Enamelled 1.1 mm wire is wound tightly into the slots of a motor's stator, and this part keeps it off the steel edges there. Seen from the motor's axis, a slot runs from the backs of two pole shoes at 27.6 mm out to yoke flats at 37.5 mm, between stems 10 mm wide that stand 45° apart. Its corners have radii of 0.8 and 3 mm, and its 3.3 mm mouth must stay open for the winding needle. The stack is 92 mm long, and the end insulators leave 0.8 mm free beyond each end. No more than 0.4 mm may be lost between steel and wire, since the coil needs the rest and its heat leaves this way. The winding sees 80 V and up to 130 °C. With eight slots a motor, 240,000 are used a year.

The liner has to insulate without taking copper space or holding back heat. Polyester 0.35 mm thick does that at 80 V and suits class B. With 0.02 mm of play to the steel it uses 0.37 mm of the 0.4 mm allowed.

It has the slot's own shape: from the mouth along the back of one shoe, down the stem, round the yoke and back to the mouth on the other side. One piece thus covers every steel face that the finished winding lies against, and the 3.3 mm mouth stays open. Being the same section all along, it is simply cut to length from a profile.

That length is 93.6 mm, so 0.8 mm stands out at each end. The sharp end of the stack, where the wire turns, is then covered too.

The part in build123d (millimetres):

```python
"""Slot liner."""

from math import cos, radians, sin
from build123d import *

STACK_LENGTH = 92
POLES = 8
BORE = 50
YOKE, STEM, SHOE_BACK, SLOT_MOUTH = 37.5, 10, 27.6, 3.3
SLOT_R, SLOT_END_R = 0.8, 3
LINER_T, LINER_PLAY = 0.35, 0.02
CUFF = 0.8  # the liners stand so far out of the stack, and the insulators lie on feet of that height
POLE_ANGLE = 360 / POLES
INSULATION = LINER_PLAY + LINER_T


def turned(x, y, angle):
    """The point (x, y) turned about the motor's axis."""
    a = radians(angle)
    return x * cos(a) - y * sin(a), x * sin(a) + y * cos(a)


def rounded(corners):
    """A face through corners (x, y, radius)."""
    with BuildSketch(mode=Mode.PRIVATE) as sketch:
        with BuildLine():
            FilletPolyline([c[:2] for c in corners], radius=[c[2] for c in corners], close=True)
        make_face()
    face = sketch.face()
    return face if face.normal_at().Z > 0 else -face


def slot_corners(inset=0, yoke=YOKE):
    """A winding slot that lies along +x, from behind one shoe round the yoke to the other."""
    half = POLE_ANGLE / 2
    stem, yoke, back = STEM / 2 + inset, yoke - inset, SHOE_BACK + inset
    root = (back - stem * sin(radians(half))) / cos(radians(half))
    side = [(*turned(root, stem, -half), SLOT_R - inset), (*turned(yoke, stem, -half), SLOT_R - inset)]
    return side + [(yoke / cos(radians(half)), 0, SLOT_END_R - inset)] + [(x, -y, r) for x, y, r in reversed(side)]


def open_slot(inset=0, yoke=YOKE):
    """The slot with its mouth into the bore."""
    back, inner = SHOE_BACK + inset, BORE / 2 - 1
    lip = [(inner, -SLOT_MOUTH / 2, 0), (back, -SLOT_MOUTH / 2, 0)]
    return lip + slot_corners(inset, yoke) + [(x, -y, r) for x, y, r in reversed(lip)]


with BuildPart() as liner:
    with BuildSketch():
        add(rounded(slot_corners(LINER_PLAY)))
        add(rounded(open_slot(INSULATION)), mode=Mode.SUBTRACT)
    extrude(amount=STACK_LENGTH + 2 * CUFF)

result = liner.part
```
